An air-driven chemical pump has a round housing, clamped lengthwise by tie rods. This piece is the housing round one bellows, between the pump's body and its end case. We need 1,200 a year.

Datum: the shoulder facing the body, z towards the end case.

- Body side: enters a recess of Ø208 and presses on a steel ring Ø207.4 at z −7. The body's face, Ø230, must stay clear of the shoulder.
- End case side: mouth at z 48, bore 209, outside 230.
- O-rings 216 × 3 lie in the neighbours' faces and seal on both shoulders; their grooves run from 215 to 223.
- A bellows Ø160 works inside.
- Four rods Ø12 slide through, on a 184 circle at 45°.
- A moving ring Ø202 comes down to z 56.8, and the ends of its eight M6 screws, on a 172 circle, to z 56.5.
- Air at 0.5 MPa, clamp up to 33 kN, up to 60 °C, acid fumes.

Only air and fumes reach this piece, so polypropylene will do. It is turned from thick tube, and the rod holes are drilled in a jig.

A spigot at each end, 207.7 mm across and 7 mm long, centres the neighbours. The inner one lands on the steel ring and carries the clamp. The outer one ends at z 55, which leaves 1.8 mm to the moving ring and 1.5 mm to the ends of its screws.

The bore is 164 mm, 2 mm clear of the bellows all round. Rod holes of 15 mm leave 1.5 mm round each rod. Outside a hole 15.5 mm of wall remains, so the hoop stress is 0.5 × 99.5 / 15.5 = 3.2 MPa.

The highest pressure is under the end case's mouth, where the O-ring groove leaves about 4,500 mm²: 33 kN gives 7.4 MPa. Warm polypropylene creeps under that, so the clamp must be able to follow.

The model, in build123d:

```python
"""Intermediate case."""

from build123d import *

BODY_D = 230
MID_L = 48
SPIGOT_D = 208
SPIGOT_L = 7
PLAY = 0.3
EDGE = 0.5
BELLOWS_D = 160
MID_BORE = BELLOWS_D + 4
ROD_CIRCLE = 184
RODS = 4
ROD_ANGLE = 45
ROD_PASS = 15


def disc(d, z0, z1, mode=Mode.ADD):
    with Locations((0, 0, (z0 + z1) / 2)):
        Cylinder(d / 2, abs(z1 - z0), mode=mode)


def rim(part, d, z):
    """The round edge of that diameter at that height."""
    return [e for e in part.edges().filter_by(GeomType.CIRCLE)
            if abs(2 * e.radius - d) < 0.01 and abs(e.arc_center.Z - z) < 0.01]


def rod_places():
    return PolarLocations(ROD_CIRCLE / 2, RODS, ROD_ANGLE)


with BuildPart() as case:
    disc(BODY_D, 0, MID_L)
    disc(SPIGOT_D - PLAY, -SPIGOT_L, MID_L + SPIGOT_L)
    chamfer(rim(case, SPIGOT_D - PLAY, -SPIGOT_L) + rim(case, SPIGOT_D - PLAY, MID_L + SPIGOT_L), EDGE)
    Hole(MID_BORE / 2)
    with rod_places():
        Hole(ROD_PASS / 2)

result = case.part
```
